Design the rail that holds a splash skirt along the front of a panel-washing robot; a second one goes on the rear.

The skirt is a bought strip brush. Its back is 6 mm wide and 8.5 mm high, the bristles below it 3.6 mm wide. The back's top must sit 46 mm above the glass, so that the tips hang at 10 mm, and the strip should slide in from the end.

The rail mounts on an upright face, with 3.2 mm rivets 59.5 mm above the glass at y 0, ±270, ±455 and ±534 from the middle. Sensor brackets, 84 mm long, sit on the rail's outer face between 48.5 and 69 mm above the glass. Their M4 screws come through from behind at the rivets' height, at y −361, −293, −221, −153, −81 and −13.

The skirt should cover at least 1,100 mm. People brush past the ends. Wet, sunny; 200 a year.

Strip brushes have a matching holder profile, h-shaped in section, so I buy that in 6063-T6 and saw it to 1,170 mm.

Its channel is 6.3 mm wide and 8.8 mm high inside, with 1.5 mm walls. Two 1 mm lips leave a 4.3 mm mouth: the bristles pass, the back can't fall out. The strip slides in from the end and is then crimped. In a channel of 6 by 8.5 mm, exactly the back's size, it would jam over 1,170 mm, so it has 0.3 mm of play each way. The back rests on the lips, its top at 46 mm and the channel's roof at 46.3 mm.

Above the channel a 2 mm flange rises to 69 mm. It lies on the guard's face, and the sensor brackets stand on its front, just above the channel's top at 48 mm. Rivet holes of 3.3 mm and screw holes of 4.5 mm share one line, so the router cuts them in one pass.

The same set-up rounds the flange's upper corners to 12 mm and breaks the edges, because the ends are where legs and sleeves catch. Anodising finishes it.

The model, in build123d:

```python
"""Skirt rail."""

from build123d import *

RAIL_Y = 585
RAIL_TOP = 69
RAIL_STEP = 48
RAIL_LOW = 36
RAIL_WALL = 2
RAIL_ROUND = 12
STRIP_BACK = 6
STRIP_PLAY = 0.3  # in width and height, so that the strip slides in from the end
STRIP_WALL = 1.5
RIB_PITCH = 270
RIVET_Z = 59.5
RIVET_HOLE = 3.3
RAIL_RIVETS = (-534, -455, -RIB_PITCH, 0, RIB_PITCH, 455, 534)
SENSOR_MIDDLE = -187
SENSOR_PITCH = 140
SENSOR_YS = [SENSOR_MIDDLE + k * SENSOR_PITCH for k in (-1, 0, 1)]
WEDGE_SCREWS = 68
RIGHT = (1, 0, 0)
FAR = (0, 1, 0)
UP = (0, 0, 1)


def plane(origin, z=UP, x=None):
    return Plane(origin, x_dir=x or (FAR if z[0] else RIGHT), z_dir=z)


def at(origin, z=UP, x=None):
    return plane(origin, z, x).location


RAIL_HOLES, BACKING_HOLES = [  # rivets, then the sensor brackets' screws; the second list, with 9 mm for the screws' heads, is for sheets behind the rail and isn't used here
    [(RIVET_HOLE, y) for y in RAIL_RIVETS] + [(d, y + side * WEDGE_SCREWS / 2) for y in SENSOR_YS for side in (-1, 1)] for d in (4.5, 9)
]
CHANNEL, CHANNEL_TOP, CHANNEL_LIP = STRIP_BACK + STRIP_PLAY + 2 * STRIP_WALL, RAIL_STEP - RAIL_WALL + STRIP_PLAY, RAIL_LOW + STRIP_WALL
RAIL_SECTION = [(0, RAIL_TOP), (0, RAIL_LOW), (STRIP_WALL + 1, RAIL_LOW), (STRIP_WALL + 1, CHANNEL_LIP), (STRIP_WALL, CHANNEL_LIP), (STRIP_WALL, CHANNEL_TOP),
                (CHANNEL - STRIP_WALL, CHANNEL_TOP), (CHANNEL - STRIP_WALL, CHANNEL_LIP), (CHANNEL - STRIP_WALL - 1, CHANNEL_LIP), (CHANNEL - STRIP_WALL - 1, RAIL_LOW),
                (CHANNEL, RAIL_LOW), (CHANNEL, RAIL_STEP), (RAIL_WALL, RAIL_STEP), (RAIL_WALL, RAIL_TOP)]

with BuildPart() as rail:
    with BuildSketch(Plane.XZ):
        Polygon(*RAIL_SECTION, align=None)
    extrude(amount=RAIL_Y, both=True)
    fillet(rail.edges().filter_by(Axis.X).group_by(Axis.Z)[-1], RAIL_ROUND)
    for d, y in RAIL_HOLES:
        with Locations(at((0, y, RIVET_Z), RIGHT)):
            Cylinder(d / 2, 10, mode=Mode.SUBTRACT)

result = rail.part
```
